- One finger of a two-jaw underwater gripper. The same part, turned over, serves both sides.
- Datum: its pivot, 19.5 mm from the gripper's centreline.
- Pivot: a fixed bronze sleeve, 6.95 mm across, in a slot 15 mm high with a 0.2 mm washer at each end.
- Drive: a bronze pinion, 30 mm across the tips and 8.5 wide, sits on the sleeve and meshes with a rack on the centreline side, cut in a rod 16 mm across that slides along the centreline. A 4 mm dowel, 8 mm from the pivot toward the rack, locks it to the jaw.
- Travel: 35 degrees outward from shut.
- Reach: tips 141 mm ahead of the pivot, meeting when shut. It should hold flat items and round bars.
- Torque: 4.8 N m, or 9.6 if this jaw alone is blocked.
- Sea water, grit, wet slippery items.
- 240 a year.

A curved blade with a ribbed back and a rough face would take long to mill. Investment casting in 316 gives all of it from one wax tool, and only the pivot and dowel holes need reaming.

With this jaw alone blocked, the blade near its root carries about 8.4 N m. A plain strip 14 × 3.5 mm would see 290 MPa and bend. A rounded rib, 3.5 mm high along the back, brings this down to about 140 MPa.

The gripping face runs outward, then back in, and ends in a straight of about 14 mm that lies parallel to its partner when shut. Flat items are held there; the bow behind leaves about 40 mm for round ones. The face carries 102 studs, 0.6 mm high, in staggered rows, and those of the two jaws meet on the centreline.

The root is 14 mm high, to fit the slot. A 9.1 mm pocket in it takes the pinion between two cheeks, so the dowel is held at both ends.

The cheeks have to pass the rack. At the pocket's edge, 4.55 mm from mid-height, the 16 mm rod still reaches 6.58 mm from the centreline, and a heel 13 mm in radius would come in to 6.5. The jaw's play of 0.3 mm up or down in the slot would make the overlap 0.28 mm. So the cheeks' heel has a radius of 12 mm: that leaves 0.7 mm to the rack, play included, and 2 mm of metal outside the dowel.

The model, in FreeCAD:

```python
"""Jaw."""

import math

import FreeCAD as App
import Part
from FreeCAD import Vector

PIN_TIGHT = 0.02
JAW_H = 14
JAW_T = 3.5
JAW_ROOT_R = 18
JAW_HEEL_R = 12  # keeps the cheeks 0.7 off the rack
JAW_LINE, JAW_BEND_R, JAW_NECK_X, JAW_BLEND_R, JAW_EDGE = ((-7.5, -9), (3.5, -82), (-18.9, -117), (-18.9, -141)), 35, -2.9, 7, 1.4
RIB_H, RIB_FOOT, RIB_CROWN = 3.5, 9, 5
STUD_D, STUD_H, STUD_PITCH, STUD_ROW, STUD_ROWS = 2, 0.6, 3.6, 4, 29
JAW_POCKET_R = 15.4
JAW_POCKET_W = 9.1
SLEEVE_D = 7
DOWEL_D = 4
DOWEL_X = 8
Z = Vector(0, 0, 1)


def rounded(points, radius):
    """The edges of an open polyline with its inner corners rounded."""
    edges, start = [], points[0]
    for before, corner, after in zip(points, points[1:], points[2:]):
        back = (before - corner).normalize()
        ahead = (after - corner).normalize()
        half = back.getAngle(ahead) / 2
        reach = radius / math.tan(half)
        middle = corner + (back + ahead).normalize() * (radius / math.sin(half) - radius)
        first, last = corner + back * reach, corner + ahead * reach
        edges += [Part.LineSegment(start, first).toShape(), Part.Arc(first, middle, last).toShape()]
        start = last
    return edges + [Part.LineSegment(start, points[-1]).toShape()]


def slab(edges, thickness):
    """A closed outline in XY, extruded half the thickness each way."""
    face = Part.Face(Part.Wire(edges))
    return face.translated(Z * (-thickness / 2)).extrude(Z * thickness)


def jaw_line():
    """The middle of the gripping face, from root to tip."""
    return rounded([Vector(*point) for point in JAW_LINE], JAW_BEND_R)


def jaw_section():
    """The blade with its rounded rib, at the root."""
    origin = Vector(*JAW_LINE[0])
    heading = Vector(*JAW_LINE[1]) - origin
    outward = Z.cross(heading).normalize()
    half = [(0, -JAW_H / 2), (JAW_T, -JAW_H / 2), (JAW_T, -RIB_FOOT / 2), (JAW_T + RIB_H, -RIB_CROWN / 2)]
    profile = half + [(out, -up) for out, up in reversed(half)]
    points = [origin + outward * out + Z * up for out, up in profile]
    return Part.Wire(rounded(points, JAW_EDGE) + [Part.LineSegment(points[-1], points[0]).toShape()])


def jaw_root():
    """The round root and its blend into the blade; on the centreline side it steps in to make room for the rack."""
    inside = JAW_NECK_X - 2
    foot = -JAW_ROOT_R - 6
    blend_x = JAW_NECK_X + JAW_BLEND_R
    blend = Vector(blend_x, -math.sqrt((JAW_ROOT_R + JAW_BLEND_R) ** 2 - blend_x ** 2), 0)
    blend_top = blend * (JAW_ROOT_R / (JAW_ROOT_R + JAW_BLEND_R))
    blend_end = Vector(blend.x - math.sqrt(JAW_BLEND_R ** 2 - (foot - blend.y) ** 2), foot, 0)
    blend_middle = blend + (blend_top + blend_end - blend * 2).normalize() * JAW_BLEND_R
    top = Vector(0, JAW_ROOT_R, 0)
    step = Vector(inside, foot, 0)
    heel = Vector(inside, -math.sqrt(JAW_HEEL_R ** 2 - inside ** 2), 0)
    heel_top = Vector(0, JAW_HEEL_R, 0)
    curves = [
        Part.Arc(top, Vector(JAW_ROOT_R, 0, 0), blend_top),
        Part.Arc(blend_top, blend_middle, blend_end),
        Part.LineSegment(blend_end, step),
        Part.LineSegment(step, heel),
        Part.Arc(heel, Vector(-JAW_HEEL_R, 0, 0), heel_top),
        Part.LineSegment(heel_top, top),
    ]
    return [curve.toShape() for curve in curves]


def jaw_studs():
    line, studs = jaw_line(), []
    length = sum(edge.Length for edge in line)
    for row in range(STUD_ROWS):
        distance = length - (row + 0.5) * STUD_ROW
        for edge in line:
            if distance <= edge.Length:
                break
            distance -= edge.Length
        u = edge.getParameterByLength(distance)
        normal = edge.tangentAt(u).cross(Z)
        count = 4 - row % 2
        for k in range(count):
            foot = edge.valueAt(u) + Z * ((k - (count - 1) / 2) * STUD_PITCH) - normal * 0.1
            studs.append(Part.makeCone(STUD_D / 2 + 0.1, STUD_D / 2 - STUD_H, STUD_H + 0.1, foot, normal))
    return studs


def jaw_casting():
    """Drawn shut, about its pivot; +x is outward."""
    tip_x, tip_y = JAW_LINE[-1]
    root = slab(jaw_root(), JAW_H)
    rims = [e for e in root.Edges if isinstance(e.Curve, Part.Circle) and round(e.Curve.Radius) != JAW_HEEL_R]
    root = root.makeFillet(1, rims)
    blade = Part.Wire(jaw_line()).makePipeShell([jaw_section()], True, False)
    jaw = root.fuse(blade).removeSplitter()

    runout = Part.makePolygon([
        Vector(tip_x + JAW_T - 0.5, tip_y, 0),
        Vector(tip_x + 10, tip_y, 0),
        Vector(tip_x + 10, tip_y + 20, 0),
        Vector(tip_x + JAW_T - 0.5, tip_y, 0),
    ])
    jaw = jaw.cut(slab(runout.Edges, 2 * JAW_H))  # the rib runs out at the tip

    low, high = Vector(0, -JAW_POCKET_R, 0), Vector(0, JAW_POCKET_R, 0)
    back = Vector(-2 * JAW_POCKET_R, 0, 0)
    pocket = [Part.Arc(low, Vector(JAW_POCKET_R, 0, 0), high).toShape()]
    pocket += Part.makePolygon([high, high + back, low + back, low]).Edges
    jaw = jaw.cut(slab(pocket, JAW_POCKET_W))

    return jaw.multiFuse(jaw_studs()).removeSplitter()


JAW_HOLES = [
    Part.makeCylinder(SLEEVE_D / 2, JAW_H + 4, Vector(0, 0, JAW_H / 2), Vector(0, 0, -1)),
    Part.makeCylinder((DOWEL_D - PIN_TIGHT) / 2, JAW_H + 3, Vector(-DOWEL_X, 0, JAW_H / 2), Vector(0, 0, -1)),
]

casting = jaw_casting()
result = casting.cut(JAW_HOLES)
Part.show(result)
```
